When a pool robot is lifted by its nose, its water runs out through slots in the tail. While the pump runs, no water may come in that way. You're designing the fixed wall with openings that carries a rubber flap on its rear face.

Datum: pool floor midway between the wheels, y to the tail, z up. The hull's floor curves up toward the tail and lies at about z 21.6 at y 166. The tail's inner face lies at y 201 in the middle and 197 at the ends. Walls at x ±132.4 to ±135.1, which draft thins to ±132.9 to ±134.6 at the top, close the chamber's sides up to z 64; a lug on each stands ahead of y 165.9. A sill on the floor reaches z 25 and ends at y 166. Bosses for 3.5 mm screws stand at (±122, 157, 32). A screw tower comes up at x ±57, y 193, 12.9 mm across at z 64.

The flap is 254 mm wide, with five 4 mm studs at z 58, 50 mm apart. Suction is 2 kPa, forward. It's always dark and wet there. 30,000 a year.

The frame is an L: an upright wall at y 166 and a shelf at z 64 that runs back to the tail. Without the shelf the pump would draw water in over the top of the wall.

Eight windows, 24 × 22 mm, give about 4,160 mm² for draining. The bars between them hold the flap flat when suction shuts it. Five holes above take its studs.

On 264 × 45 mm, 2 kPa pulls the frame forward with 24 N. I let the hull carry this: the shelf's ends bear on the lugs and the lower edge on the sill. The same suction lifts the shelf, on about 7,800 mm², with 16 N. The two screws, through small feet, hold it down with 8 N each, which bends the feet with only 6 MPa.

Floor and tail are curved, so the edges follow them with gaps of 0.2 to 0.25 mm, and the shelf is cut out round the screw towers. By itself, this doesn't keep the water out: the wall's ends stand 0.5 to 0.9 mm off the chamber's sides, and about 40 mm² stays open round each tower, mostly behind it. With the gap at the tail that makes some 200 mm², through which 2 kPa draws about 14 l/min. So I close all these gaps with a 3 mm bead of neutral-cure silicone. It's laid all round the frame from inside the hull, once the screws are in, and fills the pockets behind the towers. A 5 mm bead wouldn't fit along the sill: the windows start 5 mm above it, and the dirt basket stands only 4.7 mm ahead of the wall. Between the sill and the feet there are 7 mm of height, so a bent nozzle lays the bead there. Whoever changes the flap has to cut the bead and lay a new one.

It's dark in there, so ABS will do. The part is injection moulded, with two slides for the feet. It's 2.5 mm thick; draft thins the shelf to 1.8 mm at the tail.

CAD program (CadQuery, mm):

```python
"""Drain frame."""

import math
import cadquery as cq

WALL = 2.5
FINE_DRAFT = 0.6  # on ribs, bosses and bores
FLOOR_Z = 17
ROOM_ROWS = [(5, 156.6, -202.4, 200.5), (150, 158.1, -204, 202.1)]
NOSE_BOW, TAIL_BOW = 10, 6
GRILLE_SIDE = [(140, 17), (165, 17, 46), (193.2, 33.4, 46)]
SHELL_SCREWS = {"tail": (57, 193, 112, 29)}  # x, y, joint face, pilot depth
DRAIN_Y, DRAIN_HALF, DRAIN_Z, DRAIN_FOOT = 166, 132, (FLOOR_Z, 64), (122, 157, 32)
DRAIN_PLUGS, DRAIN_PLUG_Z, DRAIN_WINDOW_Z = (-100, -50, 0, 50, 100), 58, (30, 52)
FLAP_PLUG_D = 4
MEDIUM = (3.5, 2.7, 3.9, 7, 6.6, 2.9)


def slope(degrees):
    return math.tan(math.radians(degrees))


def hull(rows):
    """Straight sides between a bowed nose and a bowed tail."""
    plans = []
    for z, x, nose_y, tail_y in rows:
        plans.append(
            cq.Workplane("XY", origin=(0, 0, z))
            .moveTo(-x, nose_y + NOSE_BOW)
            .threePointArc((0, nose_y), (x, nose_y + NOSE_BOW))
            .lineTo(x, tail_y - TAIL_BOW)
            .threePointArc((0, tail_y), (-x, tail_y - TAIL_BOW))
            .close()
            .val()
        )
    return cq.Workplane(obj=cq.Solid.makeLoft(plans, True))


(low, high), (x, y, z) = DRAIN_Z, DRAIN_FOOT
tail_x, tail_y = SHELL_SCREWS["tail"][:2]

# the upright plate, with its windows and the holes for the flap's plugs
windows = (
    cq.Workplane("XZ", origin=(0, DRAIN_Y, sum(DRAIN_WINDOW_Z) / 2))
    .rarray(28, 1, 8, 1)
    .rect(24, DRAIN_WINDOW_Z[1] - DRAIN_WINDOW_Z[0])
    .extrude(-WALL)
    .edges("|Y")
    .fillet(3)
)
plugs = (
    cq.Workplane("XZ", origin=(0, DRAIN_Y, 0))
    .pushPoints([(u, DRAIN_PLUG_Z) for u in DRAIN_PLUGS])
    .circle(FLAP_PLUG_D / 2)
    .extrude(-WALL)
)
plate = (
    cq.Workplane("XZ", origin=(0, DRAIN_Y, (low + high + WALL) / 2))
    .rect(2 * DRAIN_HALF, high + WALL - low)
    .extrude(-WALL)
    .edges("|Y")
    .fillet(1)
    .cut(windows)
    .cut(plugs)
)

# the floor rises in an arc over the grille
(bend_y, bend_z, bend_r), (rise_y, rise_z, _) = GRILLE_SIDE[1:]
turn = math.atan2(rise_z - bend_z, rise_y - bend_y)
floor = (
    cq.Workplane("YZ")
    .center(bend_y - bend_r * math.tan(turn / 2) - 0.25, bend_z + bend_r + 0.2)
    .circle(bend_r - WALL)
    .extrude(DRAIN_HALF + 10, both=True)
)
plate = plate.intersect(floor)

# the shelf lies on the chamber's end walls
length = 202 - DRAIN_Y
narrowing = 2 * length * slope(FINE_DRAFT)
notches = (
    cq.Workplane("XY", origin=(0, 0, high - 1))
    .polyline([
        (tail_x - 6.9, 205),
        (tail_x - 6.65, tail_y - 6.7),
        (tail_x + 6.65, tail_y - 6.7),
        (tail_x + 6.9, 205),
    ])
    .close()
    .extrude(5)
    .edges("|Z")
    .edges("<Y")
    .fillet(6.4)
    .mirror("YZ", union=True)
)
shelf = (
    cq.Workplane("XZ", origin=(0, DRAIN_Y, high + WALL / 2))
    .rect(2 * (DRAIN_HALF + 3), WALL)
    .workplane(offset=-length)
    .rect(2 * (DRAIN_HALF + 3) - narrowing, WALL - narrowing)
    .loft(ruled=True)
    .cut(notches)
    .intersect(hull(ROOM_ROWS).translate((0, -0.25, 0.2)))
)  # it follows the floor and the tail, 0.2 to 0.25 clear of them; a 3 mm bead of silicone seals it all round

# the feet, each with a clearance hole for its screw
foot_end = y - 5
lean = (DRAIN_Y - foot_end) * slope(FINE_DRAFT)
screw_hole = cq.Solid.makeCone(
    MEDIUM[2] / 2 + 5 * slope(FINE_DRAFT), MEDIUM[2] / 2, 5, cq.Vector(x, y, z - 1), cq.Vector(0, 0, 1)
)
foot = (
    cq.Workplane("XY", origin=(0, 0, z))
    .polyline([
        (x - 6, DRAIN_Y),
        (x - 6 + lean, foot_end),
        (x + 6 - lean, foot_end),
        (x + 6, DRAIN_Y),
    ])
    .close()
    .extrude(WALL)
    .cut(cq.Workplane(obj=screw_hole))
)

result = plate.union(shelf).union(foot).union(foot.mirror("YZ"))
```
